A robot's drive wheel is pressed to the floor by a coil spring. This part holds the spring's upper end. Heights are from the underside of the robot's floor plate, on the spring's axis.
- Floor plate: 8 mm thick, with a 40.5 mm round opening and M4 threads 26 mm to either side of the axis.
- Spring: 32 mm outside, 87 mm free, 14.5 N/mm. Its lower end sits at −26 mm, and moves 5 mm up and 8 mm down with the wheel arm.
- A loose disc, 33 mm across and 4 mm thick, caps the spring. Its top must stand at +38 mm in service.
- Force: 390 N in service, 470 N at most.
- The spring must go in slack from below, and be loaded afterwards from above with a hand key.
- Below the plate 20 mm is free.
- Needed: 10 a year.

The spring has to be slack first and loaded later, so the cup is taller than the working spring and has a screw in its roof. The roof's underside is at 60 mm. With the arm hanging, that leaves 60 − 4 + 34 = 90 mm for an 87 mm spring. The roof is 8 mm thick and tapped M8, so that a 30 mm cap screw run home from the top at 68 mm puts its tip at exactly 38 mm. The screw's thread may end up to 3 pitches, 3.75 mm, below the head. In a roof tapped right up to its top it might not get home: the disc could then stand at up to 41.75 mm, and the spring would press with up to 54 N less than the 390 N needed. So the hole has a 9 mm counterbore, 4 mm deep, from the top; the 4 mm of thread that is left carries 470 N at under 10 MPa of shear. The screw may then be tightened with 10 N m at most, which pulls with some 6 kN and shears the thread at about 80 MPa; the 25 N m usual for M8 would bring it to about 200 MPa, where 6061 strips.

A 34 mm bore guides the disc, and the 40 mm outside passes the plate's opening. The 3 mm wall sees little over 1 MPa. The flange, 44 × 64 × 4 mm, lies under the plate, so the spring pushes it against the plate and the two M4 screws only keep it in place. It is milled from 6061, the outside from above and the bore from below.

The model, in FreeCAD:

```python
"""Spring cup. Stands up through the floor plate, its flange under it. The spring goes in slack; the screw in the top, run home, gives it its load."""

import FreeCAD as App
import Part
from FreeCAD import Vector

CLEAR = {2.5: 2.9, 3: 3.4, 4: 4.5, 5: 5.5, 6: 6.6, 8: 9}  # ISO 273 clearance holes
FLOOR_Z = 110
WHEEL_D = 130
HANGER_BACK = 15
SPRING_D = 32
SPRING_FITTED = 60
SPRING_SEAT = 4
SPRING_CUP_D = 40
SPRING_CUP_TOP = 8
SPRING_CUP_SCREWS = [(0, -26), (0, 26)]
SPRING_SCREW = 30


def rounded_box(size, z, height):
    """A box (width, depth, corner) standing on z, centred on the Z axis, with round upright edges."""
    width, depth, corner = size
    box = Part.makeBox(width, depth, height, Vector(-width / 2, -depth / 2, z))
    upright = [e for e in box.Edges if e.BoundBox.ZLength > height / 2]
    return box.makeFillet(corner, upright)


SPRING_Z = WHEEL_D / 2 + HANGER_BACK + SPRING_SEAT
SPRING_CUP_HIGH = SPRING_Z + SPRING_FITTED + SPRING_SEAT + SPRING_SCREW - FLOOR_Z

cup = rounded_box((SPRING_CUP_D + 4, 64, 12), -4, 4)
cup = cup.fuse(Part.makeCylinder(SPRING_CUP_D / 2, SPRING_CUP_HIGH))

bores = [
    Part.makeCylinder((SPRING_D + 2) / 2, SPRING_CUP_HIGH + 4 - SPRING_CUP_TOP, Vector(0, 0, -4)),
    Part.makeCylinder(8 / 2, SPRING_CUP_TOP, Vector(0, 0, SPRING_CUP_HIGH - SPRING_CUP_TOP)),
    Part.makeCylinder(CLEAR[8] / 2, 4, Vector(0, 0, SPRING_CUP_HIGH - 4)),  # the screw's thread may end 3 pitches below its head
]
bores += [Part.makeCylinder(CLEAR[4] / 2, 4, Vector(x, y, -4)) for x, y in SPRING_CUP_SCREWS]
for bore in bores:
    cup = cup.cut(bore)

result = cup.removeSplitter()
Part.show(result)
```
